Job: hold one end of a chain sheave's pin under the top plate of a forklift's rising mast stage. Two hangers carry each sheave and there are two sheaves, so 600 pieces a year.

Take the sheave's axis as datum.
- The top plate's steel underside is 161 above it. Along the hanger it reaches 90 to one side of the axis and 77 to the other. An opening in it runs 1 from the outer face of the hanger nearer the mast's middle, all along the shorter side and 4 past the axis.
- The pin is 30 across, with a 36 head at one end and a circlip at the other. It must slide in by hand, and stands still while the sheave turns on bearings. The stage is painted after welding, before the pin goes in.
- The hangers of a pair stand 38.1 apart, with the sheave between them.

The chain passes over the sheave and pulls straight down on both sides. The hydraulic relief valve caps the total at 28 kN per sheave, shared by the pair. Motion is slow, in a dry warehouse.

This is a tension strap with a hole, so flat plate is enough. I take 7.94 mm S355, laser-cut and welded to the top plate.

Each hanger carries 14 kN at worst. At the hole it is about 80 wide; less the 30.3 hole that leaves 392 mm², or 36 MPa. The pin presses on its bore with 14,000 / (30 x 7.94) = 59 MPa. Both are low for S355, and 21 of steel remains under the hole.

The sides flare from 64 at the foot to 150 at the top. The wide end gives a long weld and steadies the hanger against fore-and-aft pull, and it still fits on the top plate with 2 to spare on the shorter side. Beside the opening there is no room for a fillet on the outer face, so that hanger gets 150 of weld on its inner face and 71 on its outer. With a throat of 4 that is 884 mm², or 16 MPa. The lower corners are rounded to 25.

The 0.3 of play at the pin lets it pass through two welded plates, if the pair is welded on a close-fitting dummy pin and the holes are masked: paint 0.1 thick would take 0.2 of the play. The hole needs no machining, since the sheave turns on its own bearings and the pin stands still. All four pieces are identical.

CAD program (CadQuery, mm):

```python
"""Sheave hanger."""

import cadquery as cq

T8 = 7.94
STAGE_TOP = 2531
PIN_D = 30
MAIN_SHEAVE = (240, -195, 2370)

drop = STAGE_TOP - MAIN_SHEAVE[2]

result = (
    cq.Workplane("XY")
    .polyline([(-75, drop), (-32, -36), (32, -36), (75, drop)])
    .close()
    .extrude(T8)
    .edges("|Z")
    .edges("<Y")
    .fillet(25)
    .faces(">Z")
    .workplane(origin=(0, 0, 0))
    .hole(PIN_D + 0.3)
)
```
